A robot doses liquid through a rubber septum into a gas-filled chamber. This part holds the septum down and is taken off by hand to renew it.

- Datum: the chamber's flat top face and the port's axis.
- Port: M8 x 0.75, threaded 6 mm deep; its floor lies 7.5 mm down.
- Septum: 7 mm across, 2 mm thick, to be squeezed by 0.3 mm every time, whoever tightens it.
- Needle: 0.8 mm thick, coming straight down and perhaps slightly off centre.
- Before the needle enters, a foot of 12 x 6 mm lands on the part with up to 8 N.
- Two closed gripper jaws, 11 mm apart, straddle the part and reach 8 mm below the foot. They must touch neither it nor the chamber.
- Cool, dry gas and traces of fuel; 150 a year.

The squeeze mustn't depend on feel, so a shoulder stops the cap on the chamber's face. The plug reaches 5.8 mm down and leaves 1.7 mm for the 2 mm septum.

The jaws settle the head. At 10 mm across it has 0.5 mm of room on each side. At 11 mm high it holds the foot up far enough for the jaw tips to stay 3 mm off the chamber.

A 90 degree funnel, 5 mm wide, leads the needle into a 2 mm bore. Acetal won't blunt a needle that touches it, stands fuel traces, and turns cleanly from rod, thread and knurl included. A neck of 6.8 mm under the shoulder gives the threading tool its run-out, and a 7 mm nose enters the port before the thread does.

The part in CadQuery (millimetres):

```python
"""Septum cap. An M8 x 0.75 plug, about its shoulder; its knurled head passes between the shut fingers."""

import cadquery as cq

PORT_D = 8
PORT_DEEP = 7.5
SEPTUM_T = 2
CAP_H = 11
KNURL_D, PLUG_NECK, PLUG_NOSE, RELIEF = 10, 6.8, 1.7, 1.5
CAP_REACH, CAP_BORE, CAP_FUNNEL = PORT_DEEP - SEPTUM_T + 0.3, 2, 5  # the cap squeezes the septum by 0.3; a 90 degree funnel leads the needle in

r, head = PORT_D / 2, KNURL_D / 2
bore, funnel = CAP_BORE / 2, CAP_FUNNEL / 2

cap = (
    cq.Workplane("XZ")
    .polyline([
        (r - 0.5, -CAP_REACH),
        (r - 0.5, PLUG_NOSE - 0.5 - CAP_REACH),
        (r, PLUG_NOSE - CAP_REACH),
        (r, -RELIEF),
        (PLUG_NECK / 2, -RELIEF),
        (PLUG_NECK / 2, 0),
        (head - 0.3, 0),
        (head, 0.3),
        (head, CAP_H - 0.5),
        (head - 0.5, CAP_H),
        (funnel, CAP_H),
        (bore, CAP_H - funnel + bore),
        (bore, -CAP_REACH),
    ])
    .close()
    .revolve(360, (0, 0, 0), (0, 1, 0))
)

result = cap
```
